Below a robot's forearm a wrist reducer needs a rigid housing. Depths are from the forearm's underside, where a 10 mm steel floor has a 140 mm hole. The reducer's mounting plane lies at 72 mm, facing down. Its flange is 147 mm across and 11 mm thick, with twelve M5 screws on a 132 mm circle. Its 115 mm body reaches 33 mm up from that plane, and a shaft with a 64 mm flange runs on through the floor. A 146 mm tool flange turns below, from 97 to 120 mm. At zero a 6 mm pin enters it from the side at 105 mm. The bearing may pass 580 N m of tilting moment and 200 N m of torque. Sixty a year, in a dusty hall.

I turn this from S235 hollow bar, because it must weld to the forearm and its seats are all round. A 139.8 mm spigot, 10 mm long, drops into the floor's hole, and the 160 mm body bears against the floor around it.

The bore is 116 mm above the reducer's plane, just wider than the reducer's body. The weakest ring is the spigot: 580 N m over 141 cm³ is 4 MPa.

Below the plane the bore opens to 149 mm, 1 mm clear of the flange all round. The wall there is only 5.5 mm, since it carries no load. It runs down to 112 mm, so it covers most of the tool flange against dust and gives the zeroing pin its hole.

Welding would tilt a finished seat. Mounting plane and 115.04 mm pilot are therefore milled afterwards, and the M5 threads cut 12 mm deep.

The model, in CadQuery:

```python
"""Wrist barrel, as it hangs: z points up from the forearm's top, so the underside, from which depths are counted, is z = -120."""

import math
import cadquery as cq

TOOL_DROP = 240  # top of the forearm to the tool flange
PITCH = {2.5: 0.45, 3: 0.5, 4: 0.7, 5: 0.8, 6: 1, 8: 1.25, 10: 1.5, 12: 1.75, 16: 2}  # ISO metric coarse
EDGE = 0.5  # lead-in of turned edges
SLIP = 0.04  # what a pilot is smaller than its bore
PLAY = 0.2  # between laser-cut or rolled pieces
FORE_H = 120
TOWER_FLOOR_T = 10
BARREL_D, BARREL_L, BARREL_SPIGOT, BARREL_MOUTH, BARREL_THREAD = 160, 112, 140, 149, 12  # spigot and bore
BARREL_PILOT_L, BARREL_RELIEF = 6, 116  # seat and pilot are milled after welding
WAVE_CIRCLE = 132
WAVE_SCREWS = 12
WAVE_BODY = 115
WAVE_OUTPUT_Z = 28
TOOL_T = 20
WRIST_DATUM_ANGLE = 90
WRIST_DATUM_Z = 15
WRIST_DATUM_D = 6
WAVE_Z = -TOOL_DROP + TOOL_T + WAVE_OUTPUT_Z  # the reducer's seat


def tapped(places, d, depth):
    """Blind threads, with the core drilled three pitches deeper."""
    thread = places.circle(d / 2).extrude(depth)
    return thread.union(places.circle(core(d) / 2).extrude(depth + 3 * PITCH[d]))


def core(d):
    return math.ceil((d - PITCH[d]) * 10 - 1e-6) / 10


def contour(steps, inside=False):
    """The line (r, z) of turned steps (d, from, to), with every outer corner broken."""
    way, line = -1 if inside else 1, []
    for k, (d, z0, z1) in enumerate(steps):
        free = [not 0 <= j < len(steps) or way * (d - steps[j][0]) > 2 * EDGE for j in (k - 1, k + 1)]
        line += [(d / 2 - way * EDGE, z0), (d / 2, z0 + EDGE)] if free[0] else [(d / 2, z0)]
        line += [(d / 2, z1 - EDGE), (d / 2 - way * EDGE, z1)] if free[1] else [(d / 2, z1)]
    return line


WAVE_SCREW_AT = cq.Workplane("XY", origin=(0, 0, WAVE_Z)).polarArray(WAVE_CIRCLE / 2, 0, 360, WAVE_SCREWS)
BARREL_OUTSIDE = [(BARREL_D, -FORE_H - BARREL_L, -FORE_H), (BARREL_SPIGOT - PLAY, -FORE_H, TOWER_FLOOR_T - FORE_H)]
BARREL_PILOT = WAVE_BODY + SLIP
BARREL_DATUM = (
    cq.Workplane("YZ", origin=(BARREL_D / 2, 0, WRIST_DATUM_Z - TOOL_DROP))
    .circle(WRIST_DATUM_D / 2)
    .extrude(-(BARREL_D - BARREL_MOUTH))
    .rotate((0, 0, 0), (0, 0, 1), WRIST_DATUM_ANGLE)
)
BARREL_BORE = [(BARREL_MOUTH, -FORE_H - BARREL_L, WAVE_Z), (BARREL_PILOT, WAVE_Z, WAVE_Z + BARREL_PILOT_L),
    (BARREL_RELIEF, WAVE_Z + BARREL_PILOT_L, TOWER_FLOOR_T - FORE_H)]

barrel = (
    cq.Workplane("XZ")
    .polyline(contour(BARREL_OUTSIDE) + contour(BARREL_BORE, inside=True)[::-1])
    .close()
    .revolve(360, (0, 0, 0), (0, 1, 0))
    .cut(tapped(WAVE_SCREW_AT, 5, BARREL_THREAD))
    .cut(BARREL_DATUM)
)

result = barrel
```
